A plug's terminals use ten of these screws, so a million are needed a year. Each runs in an M4 tapped hole through 3.65 mm of brass and presses a stranded core of 2.5 to 6 mm² against the far side of a 4.5 mm round bore, tightened to 1.1 N·m with an ordinary screwdriver. Taking the near edge of that bore as datum, the casing leaves 11.7 mm outward when the screw is backed out clear of the bore, and the head slides in a plastic channel at least 6.4 mm wide.

To reach the far side of the bore, the tip must travel through 3.65 mm of brass and 4.5 mm of bore, 8.15 mm in all. The screw is 9 mm long under the head, so the head never lands on the brass first. With its 2.2 mm head it measures 11.2 mm, inside the 11.7 mm available.

The head is 6 mm across, which leaves at least 0.2 mm each side in the channel, and has a 1 mm slot.

The tip is domed to about 2.27 mm radius, close to the bore's 2.25 mm. It spares the strands and can close on the thinnest core.

A million a year suits cold heading in boron steel, with the thread rolled, then hardening and zinc plating.

The model, in build123d:

```python
"""Terminal screw. The origin is on its axis at the underside of the head, and +z points outward; with the screw backed out clear of the core bore, the bore's near edge is at z = -9."""

from build123d import *

SCREW_D, SCREW_PITCH, SCREW_L, HEAD_D, HEAD_H, SLOT_W, SLOT_DEPTH = 4, 0.7, 9, 6, 2.2, 1, 1.1
SCREW_BLANK_D = SCREW_D - 0.65 * SCREW_PITCH
DOME_Z = 0.85 - SCREW_L


def outline(points, plane=Plane.XZ):
    """A closed outline; a third number rounds its corner."""
    with BuildSketch() as sketch:
        with BuildLine():
            Polyline([p[:2] for p in points], close=True)
        make_face()
        for u, v, radius in (p for p in points if len(p) == 3):
            fillet(sketch.vertices().sort_by_distance((u, v, 0))[0], radius)
    return plane * sketch.face()


def screw_section():
    # Before the thread is rolled; the tip is domed to the core bore, so it spares the strands and closes on 2.5 mm2
    r, head = SCREW_BLANK_D / 2, HEAD_D / 2
    with BuildSketch(Plane.XZ) as sketch:
        with BuildLine():
            TangentArc((0, -SCREW_L), (r, DOME_Z), tangent=(1, 0))
            Polyline((r, DOME_Z), (r, 0), (head, 0), (head, HEAD_H), (0, HEAD_H), (0, -SCREW_L))
        make_face()
        for corner, radius in [((r, 0), 0.2), ((head, 0), 0.2), ((head, HEAD_H), 0.5)]:
            fillet(sketch.vertices().sort_by_distance((*corner, 0))[0], radius)
    return sketch.face().moved(Plane.XZ.location)


# M4 with a small slotted head; its thread is long enough for the tip to cross the whole core bore
r = SCREW_D / 2
with BuildPart() as part:
    revolve(screw_section(), Axis.Z)
    revolve(outline([(0, DOME_Z), (SCREW_BLANK_D / 2, DOME_Z), (r, DOME_Z + 0.2), (r, -SCREW_PITCH), (0, -SCREW_PITCH)]), Axis.Z)
    with Locations((0, 0, HEAD_H)):
        Box(HEAD_D + 1, SLOT_W, 2 * SLOT_DEPTH, mode=Mode.SUBTRACT)

result = part.part
```
